This piece closes a servo's gear room and carries the whole servo in its bay; 100,000 a year. Heights are from the servo's underside, x from its middle.

- It meets the middle case at z 26.6, 40.5 x 20.2 mm. That case's rim, 38 x 17.7 mm and 0.5 mm high, comes up inside this piece and centres it. Four 2 mm thread-forming screws on 35.6 x 15.3 mm come up to z 31.4.
- The bay plate lies under z 26.6, with M3 screws on 49 x 9.5 mm.
- x 10.1: a 10 mm bearing, z 35.9 to 38.4, up to 135 N; a 6 mm shaft leaves upwards. Its 17 mm gear spans z 27.75 to 32.45.
- That gear has a 2 mm wide lug, reaching 7.45 mm from the axis at z 32.45 to 35.5. Stop it at ±97° from +x against 1.1 N m.
- x −1.1: a 4.8 mm bush, z 35.45 to 37.25, 115 N; pin end at z 37.45. A 14.8 mm wheel turns at z 32.85 to 35.05.
- x −10.1: a 3.6 mm bush, z 35.65 to 37.25.
- x −8.5: a label, 10.2 x 15.6 mm and 0.15 mm thick, is glued into the top.

Three axes are held by this piece, so their seats are moulded together in ABS, each in its own boss under the roof. The 4.8 mm seat is pressed hardest: 115 / (4.8 x 1.5) = 16 MPa.

The bearing seat is 9.97 mm, a 0.03 mm press on the outer ring. A relief above it keeps the shoulder off the inner ring.

The lug needs a firm stop where the wheel leaves little room. Two buttresses fill the corners between bearing boss, wheel and side wall. The lug bears on 2.35 x 2.65 mm at a mean radius of 6.3 mm: 175 N, or 28 MPa. They are cored from below to avoid thick sections.

The tabs are 2.5 mm thick, span 56 mm and have a 1 mm gusset at each end. Their oblong holes, 4.8 x 3.9 mm, leave play round M3 screws. The corner bosses have 1.55 mm pilots 7 mm deep, which the screws enter by 4.8 mm.

CAD program (build123d, mm):

```python
"""Top case."""

import math
from typing import NamedTuple
from build123d import *

CASE_L, CASE_W, CORNER_R = 40.5, 20.2, 0.6
WALL = 1.2
DRAFT = 0.5
Z_TOP_SEAM = 26.6
Z_SHOULDER = 36.2
Z_BOSS = 38.0
Z_PLATFORM = 38.7
RIM_PLAY = 0.05
EDGE = 0.2
INSIDE_R = 0.35
X_OUTPUT = 10.1
X_CENTRE = X_OUTPUT - 11.2  # pin of the first and third clusters
X_MOTOR = X_CENTRE - 9.0  # motor, and above it the second cluster
TOP_DRAFT = 0.75
LEDGE_W, LEDGE_H = 0.35, 0.25  # fine step round the shoulder
TAB_SPAN, TAB_T, TAB_R = 56.0, 2.5, 2.0
MOUNT_PITCH, MOUNT_HOLE, MOUNT_SLOT = (49.0, 9.5), (4.8, 3.9), 2.3  # standard-size servo bay
GUSSET_H, GUSSET_TIP = 2.0, 27.2
GUSSET_T = 1.0
EJECTOR_D, EJECTOR_X, EJECTOR_DEPTH = 2.7, 25.0, 0.1
PLATEAU_W, BOSS_R, BOSS_BLEND = 17.5, 9.9, 2.0
PLATEAU_ROOM_W = 15.6
PLATFORM_X0, PLATFORM_X1, BUMP_R = -14.7, -1.7, 2.4
BULGE_R, Z_BULGE = 6.9, 37.8
RING_D, Z_RING, STEP_D, Z_STEP, SHAFT_HOLE = 13.2, 39.2, 11.0, 39.5, 6.6
LABEL_X = -8.5
LABEL_L = 10.2
RECESS_L, RECESS_W, RECESS_DEPTH = 11.0, 16.0, 0.2
STOP_ANGLE, STOP_X0, STOP_CORE_W, STOP_CORE_AT = 97.0, 2.4, 3.2, (5.1, 7.2)
SCREW_PITCH = (35.6, 15.3)
SCREW_D = 2.0
SCREW_PILOT = 1.55
PILOT_DEPTH = 7.0
SCREW_BOSS_R = 2.05
Z_NEST = 25.7
Z_TOWER = 30.75
PIN_POCKET_D = 2.4
PIN_POCKET_H = 0.35
PIN_BUSH_SEAT = 4.8
PIN_BUSH_L = 1.8
PIN_BOSS_D = 7.8
SHAFT_BUSH_SEAT = 3.6
SHAFT_BUSH_L = 1.6
SHAFT_BOSS_D = 6.0
BUSH_PROUD, CLUSTER_FLOAT = 0.1, 0.2
LEAD_IN = 0.1
LEAD_IN_L = 0.2
PRESS = 0.03


class Gear(NamedTuple):
    """Involute teeth as the hob leaves them."""

    module: float
    teeth: int
    shift: float
    backlash: float = 0.02  # its share of the mesh's

    @property
    def tip_d(self):
        return self.module * (self.teeth + 2 + 2 * self.shift)

    @property
    def root_d(self):
        return self.module * (self.teeth - 2.5 + 2 * self.shift)


THIRD_WHEEL = Gear(0.3, 48, -0.3)
WHEEL_1_T = 1.0
WHEEL_3_T = 2.2
BELL_ROOF = 1.3
SPIGOT_PROUD = 0.2
WHEEL_ROOM = 0.3  # between tooth tips and the case
WHEEL_GAP = 0.5
Z_WHEEL_1 = Z_NEST + BUSH_PROUD + SPIGOT_PROUD
Z_WHEEL_3 = 32.85
Z_WHEEL_2 = Z_WHEEL_1 + WHEEL_1_T + WHEEL_GAP
BELL_H = Z_TOWER + BUSH_PROUD + SPIGOT_PROUD + BELL_ROOF - Z_WHEEL_2
PINION_2_FACE = 3.1
Z_TOP_PIN_BUSH = Z_WHEEL_3 + WHEEL_3_T + SPIGOT_PROUD + CLUSTER_FLOAT + PIN_BUSH_L
Z_TOP_SHAFT_BUSH = Z_WHEEL_2 + BELL_H + PINION_2_FACE + CLUSTER_FLOAT + SHAFT_BUSH_L
LUG_W = 2.0
BEARING_D = 10.0
BEARING_W = 2.5
Z_UPPER_BEARING = 35.9
RELIEF_H, RELIEF_LAND, BEARING_BOSS_D = 0.15, 0.5, 12.6  # a shoulder touches one ring only
UPPER_SEAT_D = BEARING_D - PRESS
ON_BASE = (Align.CENTER, Align.CENTER, Align.MIN)
CORNERS = [(1, 1), (-1, 1), (-1, -1), (1, -1)]
SCREW_PLACES = [(i * SCREW_PITCH[0] / 2, j * SCREW_PITCH[1] / 2) for i, j in CORNERS]


def level(z):
    return Plane.XY.offset(z)


def outline(z, inset=0.0, radius=CORNER_R):
    """The plan of the case at height z, set in all round."""
    with BuildSketch(level(z)) as plan:
        RectangleRounded(CASE_L - 2 * inset, CASE_W - 2 * inset, radius)
    return plan.sketch


def corners(z, radius):
    """A round of that radius about each case screw, run out into its corner."""
    reach = 4.0
    with BuildSketch(level(z)) as plan:
        with Locations([(i * (SCREW_PITCH[0] / 2 + reach - radius), j * (SCREW_PITCH[1] / 2 + reach - radius)) for i, j in CORNERS]):
            RectangleRounded(2 * reach, 2 * reach, radius)
    return plan.sketch


def drafted(plan, z, angle):
    """A level sketch drawn up or down to z, narrowing by the draft angle."""
    start = plan.faces()[0].center().Z
    neutral = Plane((0, 0, start), z_dir=(0, 0, z - start))
    prisms = [extrude(face, abs(z - start), dir=neutral.z_dir, mode=Mode.PRIVATE).solid() for face in plan.faces()]
    return [prism.draft(prism.faces().filter_by(Plane.XY, reverse=True), neutral, angle) for prism in prisms]


def taper_pin(tip_d, length):
    """A drafted post, or the hole that a drafted pin leaves, from its root at z = 0 up to its tip."""
    return Solid.make_cone(tip_d / 2 + length * math.tan(math.radians(DRAFT)), tip_d / 2, length)


def stop_blocks(z_ceiling):
    """Two buttresses between bearing boss, third wheel and side wall, each with a face for the output gear's lug."""
    with BuildSketch(level(z_ceiling)) as plan:
        with Locations(Location((X_OUTPUT, 0), STOP_ANGLE)):
            with Locations((0, LUG_W / 2)):
                Rectangle(CASE_W, CASE_W, align=(Align.MIN, Align.MIN))
        with Locations((STOP_X0, 0)):
            Rectangle(X_OUTPUT - STOP_X0, CASE_W / 2, align=(Align.MIN, Align.MIN), mode=Mode.INTERSECT)
        with Locations((X_OUTPUT, 0)):
            Circle(BEARING_D / 2 + LEAD_IN, mode=Mode.SUBTRACT)
        with Locations((X_CENTRE, 0)):
            Circle(THIRD_WHEEL.tip_d / 2 + WHEEL_ROOM, mode=Mode.SUBTRACT)
        with Locations(STOP_CORE_AT):
            RectangleRounded(STOP_CORE_W, CASE_W / 2, CORNER_R, align=(Align.CENTER, Align.MIN), mode=Mode.SUBTRACT)
    with BuildPart() as blocks:
        add(drafted(plan.sketch, Z_WHEEL_3, DRAFT))
        mirror(about=Plane.XZ)
    return blocks.part


def top_case_room():
    """The gear room of the top case, with its bosses, seats and stops."""
    z_shoulder, z_ceiling = Z_SHOULDER - WALL, Z_BOSS - WALL
    z_seat = Z_UPPER_BEARING + BEARING_W
    with BuildPart() as room:
        extrude(outline(Z_TOP_SEAM, WALL), z_shoulder - Z_TOP_SEAM, taper=TOP_DRAFT)
        with BuildSketch(level(z_shoulder)):
            with Locations((PLATFORM_X0 + WALL, 0)):
                Rectangle(X_OUTPUT - PLATFORM_X0 - WALL, PLATEAU_ROOM_W, align=(Align.MIN, Align.CENTER))
            with Locations((X_OUTPUT, 0)):
                Circle(BOSS_R - WALL)
            with Locations((X_MOTOR, 0)):
                Circle(BULGE_R - WALL)
        extrude(amount=z_ceiling - z_shoulder)
        with Locations((LABEL_X, 0, z_ceiling)):
            Box(RECESS_L - WALL, PLATEAU_ROOM_W, Z_PLATFORM - Z_BOSS - RECESS_DEPTH, align=ON_BASE)
        fillet(room.edges().group_by(Axis.Z)[-1], INSIDE_R)
        # screw bosses
        add(drafted(corners(z_shoulder, SCREW_BOSS_R + RIM_PLAY), Z_TOP_SEAM, DRAFT), mode=Mode.SUBTRACT)
        with Locations([(x, y, Z_TOP_SEAM) for x, y in SCREW_PLACES]):
            add(taper_pin(SCREW_PILOT, PILOT_DEPTH))
            Cone(SCREW_D / 2, SCREW_PILOT / 2, 2 * EDGE, align=ON_BASE)
        # bearing boss and stop blocks
        with Locations((X_OUTPUT, 0, Z_UPPER_BEARING)):
            Cylinder(BEARING_BOSS_D / 2, Z_BOSS - Z_UPPER_BEARING, align=ON_BASE, mode=Mode.SUBTRACT)
        add(stop_blocks(z_ceiling), mode=Mode.SUBTRACT)
        with Locations((X_OUTPUT, 0, Z_UPPER_BEARING)):
            Cone(UPPER_SEAT_D / 2 + LEAD_IN, UPPER_SEAT_D / 2, LEAD_IN_L, align=ON_BASE)
            Cylinder(UPPER_SEAT_D / 2, BEARING_W, align=ON_BASE)
        with Locations((X_OUTPUT, 0, z_seat)):
            Cylinder(BEARING_D / 2 - RELIEF_LAND, RELIEF_H, align=ON_BASE)
            Cylinder(SHAFT_HOLE / 2, Z_STEP - z_seat, align=ON_BASE)
        # bush seats, and the pocket for the centre pin's end
        for x, z_floor, length, seat, boss in ((X_CENTRE, Z_TOP_PIN_BUSH, PIN_BUSH_L, PIN_BUSH_SEAT, PIN_BOSS_D),
                                               (X_MOTOR, Z_TOP_SHAFT_BUSH, SHAFT_BUSH_L, SHAFT_BUSH_SEAT, SHAFT_BOSS_D)):
            with Locations((x, 0, z_floor - length + BUSH_PROUD)):
                Cylinder(boss / 2, length + EDGE, align=ON_BASE, mode=Mode.SUBTRACT)
                Cylinder(seat / 2, length - BUSH_PROUD, align=ON_BASE)
                Cone(seat / 2 + LEAD_IN, seat / 2, LEAD_IN_L, align=ON_BASE)
        with Locations((X_CENTRE, 0, Z_TOP_PIN_BUSH)):
            Cylinder(PIN_POCKET_D / 2, PIN_POCKET_H, align=ON_BASE)
        # ejector pads under the tabs
        with Locations([(side * EJECTOR_X, 0, Z_TOP_SEAM) for side in (1, -1)]):
            Cylinder(EJECTOR_D / 2, EJECTOR_DEPTH, align=ON_BASE)
    return room.part


z_tab, z_foot = Z_TOP_SEAM + TAB_T, Z_SHOULDER - 2 * EDGE
with BuildPart() as case:
    extrude(outline(Z_TOP_SEAM), Z_SHOULDER - LEDGE_H - Z_TOP_SEAM, taper=TOP_DRAFT)
    lean = (Z_SHOULDER - Z_TOP_SEAM) * math.tan(math.radians(TOP_DRAFT))
    extrude(outline(Z_SHOULDER - LEDGE_H, lean + LEDGE_W, EDGE), LEDGE_H)
    # mounting tabs
    with BuildSketch(level(Z_TOP_SEAM)):
        RectangleRounded(TAB_SPAN, CASE_W, TAB_R)
    extrude(amount=TAB_T, taper=TOP_DRAFT)
    with BuildSketch(level(Z_TOP_SEAM)):
        with GridLocations(*MOUNT_PITCH, 2, 2):
            SlotOverall(*MOUNT_HOLE)
        with GridLocations(TAB_SPAN, MOUNT_PITCH[1], 2, 2):
            Rectangle(TAB_SPAN - MOUNT_PITCH[0], MOUNT_SLOT)
    extrude(amount=TAB_T, mode=Mode.SUBTRACT)
    with BuildSketch(Plane.XZ):
        root = CASE_L / 2 - EDGE
        Polygon((-GUSSET_TIP, z_tab), (GUSSET_TIP, z_tab), (root, z_tab + GUSSET_H), (-root, z_tab + GUSSET_H), align=None)
    extrude(amount=GUSSET_T / 2, both=True)
    # round boss, and the plateau that blends into it
    with BuildSketch(level(z_foot)) as plateau:
        with Locations((X_MOTOR, 0)):
            Rectangle(X_OUTPUT - X_MOTOR, PLATEAU_W, align=(Align.MIN, Align.CENTER))
        with Locations((X_OUTPUT, 0)):
            Circle(BOSS_R)
        fillet(plateau.vertices().filter_by_position(Axis.X, X_CENTRE, X_OUTPUT), BOSS_BLEND)
    extrude(amount=Z_BOSS - z_foot)
    fillet(case.edges().group_by(Axis.Z)[-1].filter_by(lambda e: e.center().X > X_MOTOR + EDGE), EDGE)
    # label platform, with the bump over the centre pin and the bulge beyond it
    with BuildSketch(level(z_foot)):
        with Locations((PLATFORM_X0, 0)):
            RectangleRounded(PLATFORM_X1 - PLATFORM_X0, PLATEAU_W, EDGE, align=(Align.MIN, Align.CENTER))
        with Locations((X_CENTRE, 0)):
            Circle(BUMP_R)
    extrude(amount=Z_PLATFORM - z_foot)
    with BuildSketch(level(Z_PLATFORM)):
        with Locations((LABEL_X + (RECESS_L - LABEL_L) / 4, 0)):
            RectangleRounded(RECESS_L, RECESS_W, EDGE)
    extrude(amount=-RECESS_DEPTH, mode=Mode.SUBTRACT)
    with BuildPart() as bulge:
        with Locations((X_MOTOR, 0, z_foot)):
            Cylinder(BULGE_R, Z_BULGE - z_foot, align=ON_BASE)
        fillet(bulge.edges().group_by(Axis.Z)[-1], EDGE)
    # stepped ring round the shaft
    for diameter, z in ((RING_D, Z_RING), (STEP_D, Z_STEP)):
        with Locations((X_OUTPUT, 0, Z_BOSS)):
            Cylinder(diameter / 2, z - Z_BOSS, align=ON_BASE)
        fillet(case.edges().group_by(Axis.Z)[-1], EDGE)
    add(top_case_room(), mode=Mode.SUBTRACT)

result = case.part
```
